- What it does: supports the left side of a robot's tilting wrist, and carries inside it a fast 8 mm shaft that drives the tool axis.
- All positions are y, along the tilt axis from the wrist centre.
- Wrist body: bore 64 H7 with its floor at 37, six M3 threads on a 57 mm circle. Inside that circle the floor opens into the gear room, 45 across.
- Outer bearing 50 × 65 × 7, from 47 to 54. Its fixed holder begins at 45 and is 61 across inside, so it overhangs the rims of the screws' heads.
- Shaft: two bearings 8 × 19 × 6. A gear and collar fill the space below 25; a pulley starts at 55.5.
- Grease on the gear side must not reach the belt; a seal 8 × 16 × 5 is available.
- About 800 N radially on the outer bearing at peak acceleration; the shaft turns at up to 5100 rpm.
- Yearly need: 300.

Two concentric jobs share one short piece: a 50 mm journal outside and two small bearing seats inside. I turn it from 6061, with journal and pilot in one chucking so that the wrist tilts true.

The flange fits the 64 mm bore with 0.03 mm of play and is 4 thick. The M3 heads then end at 44, 1 mm short of the fixed holder. The journal is 0.025 under 50 mm, so the bearing slides on, and its shoulder stops at 46.5, half a millimetre short. The bearing finds its own place, and retaining compound keeps it there.

Inside, the 19 mm seats lie at the two ends, 25 to 31 and 48 to 54. That puts the bearings' middles 23 mm apart, one close to the gear and one close to the pulley. The seal sits behind the inner bearing in a 16 mm bore that ends in a step at 37, so grease stays on the gear side.

CAD program (CadQuery, mm):

```python
"""Wrist trunnion. The tilt axis is drawn along z, so z here is the brief's y, from the wrist centre."""

import cadquery as cq

LEAD = 0.5  # lead-in chamfer of seats
SLIP = 0.03  # clearance of a pilot, taken off the shaft
SLIDE = 0.025  # a support bearing's journal is turned so much under its inner ring: g6
FLOAT = 0.5  # room for a support bearing to find its place on the journal, where retaining compound then keeps it from fretting
WRIST_BEARING = (50, 65, 7)
SHAFT_BEARING = (8, 19, 6)
MITRE = (1, 25, 5.3, 23, 20)  # module, teeth, face, mounting distance, hub
GEAR_SHIM = (8, 14, 0.5)  # DIN 988, picked from 0.1 to 1 behind each mitre gear for 0.03 to 0.08 of backlash
SHAFT_SEAL = (8, 16, 5)
FORK_Y = 45
RETAINER_LIP = 2
WRIST_TRUNNION_Y, WRIST_TRUNNION_D, WRIST_TRUNNION_PCD = 37, 64, 57
WRIST_BEARING_Y = FORK_Y + RETAINER_LIP


def broken(r, z, dr, dz, by=LEAD):
    """A chamfered corner, entered along z and left along r; swap the pair for the other way round."""
    return [(r, z + dz * by), (r + dr * by, z)]


def pilot_r(seat_d):
    """Radius of what slides into a seat."""
    return (seat_d - SLIP) / 2


GEAR_BACK, COLLAR = MITRE[3] + GEAR_SHIM[2], 1.5
TRUNNION_END_Y = WRIST_BEARING_Y + WRIST_BEARING[2]
SHAFT_BEARING_Y = (GEAR_BACK + COLLAR, TRUNNION_END_Y - SHAFT_BEARING[2])
SEAL_Y = SHAFT_BEARING_Y[0] + SHAFT_BEARING[2] + 1

(inner, outer), seat_r, wide = SHAFT_BEARING_Y, SHAFT_BEARING[1] / 2, SHAFT_BEARING[2]
flange, journal, top = pilot_r(WRIST_TRUNNION_D), (WRIST_BEARING[0] - SLIDE) / 2, WRIST_TRUNNION_Y + 4
seal_r, seal_end, shoulder = SHAFT_SEAL[1] / 2, SEAL_Y + SHAFT_SEAL[2], WRIST_BEARING_Y - FLOAT

corners = [
    *broken(seat_r, inner, 1, 1, 0.3),
    (14, inner),
    (14, WRIST_TRUNNION_Y),
    *broken(flange, WRIST_TRUNNION_Y, -1, 1, 0.3)[::-1],
    (flange, top),
    (journal + 0.6, top),
    (journal + 0.6, shoulder),
    (journal, shoulder),
    *broken(journal, TRUNNION_END_Y, -1, -1),
    *broken(seat_r, TRUNNION_END_Y, 1, -1, 0.3)[::-1],
    (seat_r, outer),
    (seal_r - 1, outer),
    (seal_r - 1, seal_end),
    (seal_r, seal_end),
    *broken(seal_r, inner + wide, 1, 1, 0.3),
    (seat_r, inner + wide),
]

body = cq.Workplane("XZ").polyline(corners).close().revolve(360, (0, 0, 0), (0, 1, 0))

screws = (
    cq.Workplane("XY", origin=(0, 0, WRIST_TRUNNION_Y - 1))
    .polarArray(WRIST_TRUNNION_PCD / 2, 0, 360, 6)
    .circle(3.2 / 2)
    .extrude(top - WRIST_TRUNNION_Y + 2)
)

result = body.cut(screws)
```
